- Keeps a reducer's grease out of the motor beside it in a robot joint.
- Datum: the seat in the aluminium housing, a flat ring from 116 to 142 mm diameter, at the end of a 142.03 mm bore.
- The reducer's brim is clamped toward this seat by twelve M5 screws on a 132 mm circle, about 10 kN each. The part lies between the two.
- Torque passing from reducer to housing: 433 N·m peak, 600 N·m in a hard stop.
- Shaft: 30 mm, turning at 2,000 rpm. Seal to be held: 30 × 37 × 4 mm.
- Room: motor windings start 2.5 mm behind the seat. On the reducer's side there is a hollow 80 mm wide and 27 mm deep.
- 8,000 a year.

The plate is in the torque path, so it must be flat and solid under the screws. At a friction of 0.1 the clamped faces hold 12 × 10 kN × 0.1 × 0.066 m = 790 N·m, above the 600 of a hard stop. The pressure is about 25 MPa, easy for 6061-T6.

The web is 2 mm thick. Nothing stands out toward the windings, because the seal's cup reaches into the reducer's hollow: 37 mm bore, 4 mm deep, 2.5 mm wall. A 32 mm hole in the web clears the shaft by 1 mm and leaves a shoulder for the seal.

Turning suits it because rim and cup must run true to each other. The rim is 141.95 mm, a sliding fit that centres the seal on the shaft. Chamfers of 0.5 mm lead in the seal and the plate. Twelve 5.5 mm holes pass the screws.

The part in CadQuery (millimetres):

```python
"""Large seal plate. The housing's seat is at z = -29, and z runs toward the motor."""

import cadquery as cq

SLIP = 0.025
LEAD = 0.5  # lead-in chamfer
CLEAR = {2: 2.4, 3: 3.4, 4: 4.5, 5: 5.5, 6: 6.6, 8: 9}
BOLTS = 12
SEAL_WIDTH = 4
SEAL_PLATE = 2

out = 88  # from the port's axis to the output seam
thread = 5  # reducer screws
gear_r = 71
bolt_r = 66
stack = (13, 16, 24, 4)  # heights of output flange, circular spline, roller bearing and flexspline brim
land, seal = 15, 18.5  # seal: bore radius, outside radius

brim_top = sum(stack) - out
seat = brim_top + SEAL_PLATE
low = brim_top - SEAL_WIDTH
rim_r = gear_r - SLIP

seal_plate_section = [
    (seal, low + LEAD),
    (seal + LEAD, low),
    (seal + 2.5 - LEAD, low),
    (seal + 2.5, low + LEAD),
    (seal + 2.5, brim_top),
    (rim_r, brim_top),
    (rim_r, seat - LEAD),
    (rim_r - LEAD, seat),
    (land + 1, seat),
    (land + 1, brim_top),
    (seal, brim_top),
]

plate = (
    cq.Workplane("XZ")
    .polyline(seal_plate_section)
    .close()
    .revolve(360, (0, 0, 0), (0, 1, 0))
    .faces(">Z")
    .workplane(origin=(0, 0, seat))
    .polarArray(bolt_r, 0, 360, BOLTS)
    .hole(CLEAR[thread], SEAL_PLATE)
)

result = plate
```
